A tall ABS side cover is screwed to a steel frame only near its ends. Between them it needs three holding points on each side of the robot, which makes 3,600 a year. The cover is pushed on sideways, and nothing may show outside.

Datum: where the mid-plane of the frame's flange meets the cover's inside.
- The flange is 2 mm thick and points at the cover. At each point it has a notch 18 mm high, whose bottom is 14.4 mm inboard.
- The cover's inside runs outward by 12.5° as it goes aft.
- Leave 0.2 mm for cement.

A hand leans on the cover with 50 N, inward or fore and aft. From 5 to 35 °C the cover grows and shrinks by about 1 mm along the flange, and must be free to do so.

The cover slides on sideways, so a fork that straddles the flange locates it without a screw. I cut it by abrasive water jet from 12 mm ABS sheet, which can be solvent-cemented to the cover. A laser would melt and char so thick an edge, and burning ABS gives off hydrogen cyanide. The edges are cut square to the sheet, so a clip turned over fits the other side.

The slot is 2.6 mm wide for the 2 mm flange, and its mouth flares to 6.6 mm to find the edge. Its root stops 0.2 mm short of the notch, so a leaning hand soon rests on steel. The prongs are 10 mm long and at least 5.7 mm thick at the root. With 50 N at the tip they see 500 N mm / 65 mm³ = 8 MPa, well within ABS.

The cemented face is cut at 12.5° and is about 12 mm long. A clip 12 mm high in an 18 mm notch can move 3 mm up or down, ample for the cover's growth.

CAD program (FreeCAD, mm):

```python
"""Flank clip. The origin lies 0.2 mm inboard of the datum, to leave room for the cement; x looks outward, y aft and z along the flange."""

from math import radians, tan

import FreeCAD as App
import Part
from FreeCAD import Vector

CLIP_FORK = (14, 14, 24)
CLIP_LEAN = 12.5
CLIP_T = 12
CLIP_SLOT = 2.6

(width, root, tip), lean = CLIP_FORK, tan(radians(CLIP_LEAN))
prong = [(-tip, width / 2), (-tip, CLIP_SLOT / 2 + 2), (4 - tip, CLIP_SLOT / 2), (-root, CLIP_SLOT / 2)]
corners = [(2 * lean, 2), (width * lean, width), *prong, *((x, -y) for x, y in prong[::-1]), (-width / 2, -width / 2)]

outline = Part.makePolygon([Vector(x, y, -CLIP_T / 2) for x, y in corners + corners[:1]])
clip = Part.Face(outline).extrude(Vector(0, 0, CLIP_T))

# round the outer corners of the prong tips
tip_edges = [
    e for e in clip.Edges
    if abs(e.CenterOfMass.x + tip) < 1e-4 and abs(abs(e.CenterOfMass.y) - width / 2) < 1e-4
]
result = clip.makeFillet(1, tip_edges)
Part.show(result)
```
